The free ends of two stacked conveyor decks stand on a pair of legs, one at each side; this is the leg. From its lower end, the beams' outer faces have 8 mm T-slots for M6 nuts at heights 81 and 127 (lower deck) and 791 and 837 (upper deck). The upper beam's top edge is at 874, and the leg should stay below it. Underneath goes a 60 x 30 mm plate with a levelling foot in its middle and clearance holes for M6 15 mm either side. The foot's M16 stud comes up through the plate and 17 mm into the leg. With both decks loaded each leg carries about 310 N. People will bump it with trolleys, so no screw heads should stick out. 400 a year.

Carrying 310 N is easy: on about 680 mm² of metal it makes 0.5 MPa. What counts is keeping the decks square, and a sawn 30 x 60 slotted profile in 6063 does that. Its two cells let me put two screws side by side in each beam slot, so each deck is held at four points, 30 mm apart one way and 46 the other.

It is 846 mm long, which ends it 9 mm above the top screws and below the beam's edge. The eight cross holes are 6.6 mm, opened to 11 mm down to the floor of the outer slot. The heads sink in, out of the way of trolleys, and M6 x 30 screws reach the nuts through 20.5 mm of profile.

The profile's own bores are tapped M6, 18 mm deep, at the lower end. They match the foot plate, so no bracket is needed. The foot's stud goes up the hollow between the two cells, which is 18 mm wide and leaves it 1 mm either side.

The part in build123d (millimetres):

```python
"""Post."""

from build123d import *

X, Y, Z = Vector(1, 0, 0), Vector(0, 1, 0), Vector(0, 0, 1)
ORIGIN = (0, 0, 0)
BOTH = FRONT, REAR = -1, 1
CUT = Mode.SUBTRACT
CORE = {3: 2.5, 4: 3.3, 5: 4.2, 6: 5, 8: 6.8, 10: 8.5, 16: 14}
CLEAR = {3: 3.4, 4: 4.5, 5: 5.5, 6: 6.6, 8: 9, 10: 11}
CELL, SLOT_MOUTH, SLOT_ROOM, SLOT_LIP, SLOT_DEPTH = 30, 8.2, 16.5, 2, 9
BOLT_GRIP = CELL - SLOT_DEPTH - 0.5
BEAM_SLOTS = (37, 83)
DECK_Z = {"lower": 190, "upper": 900, "lift": 190}
POST_Z = 146
POST_TOP = 992


def at(point, way=Z, across=None):
    """A place whose z points along way and whose x points along across."""
    if across is None:
        across = Y if abs(Vector(way).X) > 0.9 else X
    return Plane(Vector(point), across, way).location


def pair(pitch, centre=ORIGIN, along=X):
    return [Vector(centre) + along * (s * pitch / 2) for s in BOTH]


def rods(d, points, way, length, mode=Mode.ADD):
    with Locations(*[at(p, way) for p in points]):
        Cylinder(d / 2, length, align=(Align.CENTER, Align.CENTER, Align.MIN), mode=mode)


def holes(d, points, way, depth):
    rods(d, points, way, depth, CUT)


def cell_centres(cells):
    return [CELL * (k - (cells - 1) / 2) for k in range(cells)]


def slotted(cells, length):
    """Slotted profile of one to three cells along x, extruded along z."""
    face, mouth, room = CELL / 2, SLOT_MOUTH / 2, SLOT_ROOM / 2
    slot = [(mouth, face), (mouth, face - SLOT_LIP), (room, face - SLOT_LIP), (room, face - 4.5), (3.75, face - SLOT_DEPTH)]
    slot = [(-u, v) for u, v in slot] + slot[::-1]
    void = [(4.75, -13), (4.75, -9.25), (9, -5), (9, 5), (4.75, 9.25), (4.75, 13)]
    centres = cell_centres(cells)
    with BuildSketch() as section:
        RectangleRounded(CELL * cells, CELL, 2)
        with Locations(*[Location((x, 0, 0), a) for x in centres for a in (0, 180)], Location((centres[0], 0, 0), 90),
                       Location((centres[-1], 0, 0), -90)):
            Polygon(*slot, align=None, mode=CUT)
        with Locations(*[(x, 0) for x in centres]):
            Circle(CORE[6] / 2, mode=CUT)
        with GridLocations(CELL * cells - 7, CELL - 7, 2, 2):
            Rectangle(3.4, 3.4, mode=CUT)
        for x in centres[1:]:
            with Locations((x - face, 0)):
                Polygon(*void, *[(-u, -v) for u, v in void], align=None, mode=CUT)
    extrude(section.sketch, length, dir=Z)


def cross_bolts(points):
    """Holes through a slotted profile from its -y face; the heads sink to the slot's floor."""
    mouths = [(x, -CELL / 2, z) for x, z in points]
    holes(CLEAR[6], mouths, Y, CELL)
    holes(11, mouths, Y, CELL - BOLT_GRIP)


def post_bolts():
    return [(x, DECK_Z[deck] + z - POST_Z) for x in cell_centres(2) for deck in ("lower", "upper") for z in BEAM_SLOTS]


with BuildPart() as p:
    slotted(2, POST_TOP - POST_Z)
    cross_bolts(post_bolts())
    holes(6, pair(CELL), Z, 18)

result = p.part
```
